- Takes the air's force in a small cylinder and passes it to the rod, in both directions.
- Datum: front face; distances measured backward.
- Cylinder: 12 mm bore, with a flat end wall at 5.5 when the rod is drawn in. A 1.2 mm air hole in the bore wall, centred at 4.8, must be able to feed the rear side.
- Rod: 4.025 mm tail of stainless 304, which may pass right through.
- In front: a 7.3 mm hub round the tail, which carries the thrust, and round the hub a loose ring magnet, 11.5 mm outside.
- Seal: one nitrile ring, 8 mm bore, 1.7 mm wide, 12.3 mm outside.
- 113 N forward, 85 N backward, and end blows of 0.022 J.
- Volume: 100,000 a year.

A press fit alone could work loose under millions of end blows, so the rod's tail is riveted. A 90° countersink in the rear face, 0.8 mm deep, takes the rivet's 0.6 mm head below the surface. The tail carries 85 / 12.7 = 6.7 MPa.

The piston is turned from 6061-T6 with lands, groove and bore in one chucking, then chromated. The lands are 11.9 mm across, which gives 0.1 mm of play in the bore.

The seal groove is 8 mm across at its floor and 2.0 mm wide. The 0.3 mm of side room lets pressure reach the seal's flank. The groove starts 1.2 mm behind the front face and ends 1.0 mm ahead of the air hole's edge.

The rear land ends at 4.5 with a 0.3 mm chamfer, which starts where the hole begins. Behind it an 8 mm boss, 1.0 mm high, meets the end wall and leaves the air a ring to push on.

The model, in build123d:

```python
"""Piston."""

from build123d import *

BORE = 12
EDGE = 0.3  # chamfers of the lands and of the bore's front end
STOP_D = 8  # rear boss that ends the stroke and lets the air behind the piston
PISTON_D, PISTON_SKIRT, PISTON_LENGTH = 11.9, 4.5, 5.5
PISTON_GROOVE_D, PISTON_GROOVE_AT, PISTON_GROOVE = 8, 1.2, 2
TAIL_D = 4
RIVET_SINK = 0.8


def half_section(*points):
    """The section of a round piece about Z, from (diameter, z) points."""
    with BuildSketch(Plane.XZ) as section:
        with BuildLine():
            Polyline(*[(d / 2, z) for d, z in points], close=True)
        make_face()
    return section.sketch


def band(inner, outer, z, width):
    """The section of a groove or a plain ring, from z upward."""
    return half_section((inner, z), (outer, z), (outer, z + width), (inner, z + width))


with BuildPart() as piston:
    revolve(half_section(
        (TAIL_D + 2 * EDGE, 0), (PISTON_D - 2 * EDGE, 0), (PISTON_D, -EDGE), (PISTON_D, EDGE - PISTON_SKIRT),
        (PISTON_D - 2 * EDGE, -PISTON_SKIRT), (STOP_D, -PISTON_SKIRT), (STOP_D, -PISTON_LENGTH),
        (TAIL_D + 2 * RIVET_SINK, -PISTON_LENGTH), (TAIL_D, RIVET_SINK - PISTON_LENGTH), (TAIL_D, -EDGE)), Axis.Z)
    revolve(band(PISTON_GROOVE_D, BORE, -PISTON_GROOVE_AT, -PISTON_GROOVE), Axis.Z, mode=Mode.SUBTRACT)

result = piston.part
```
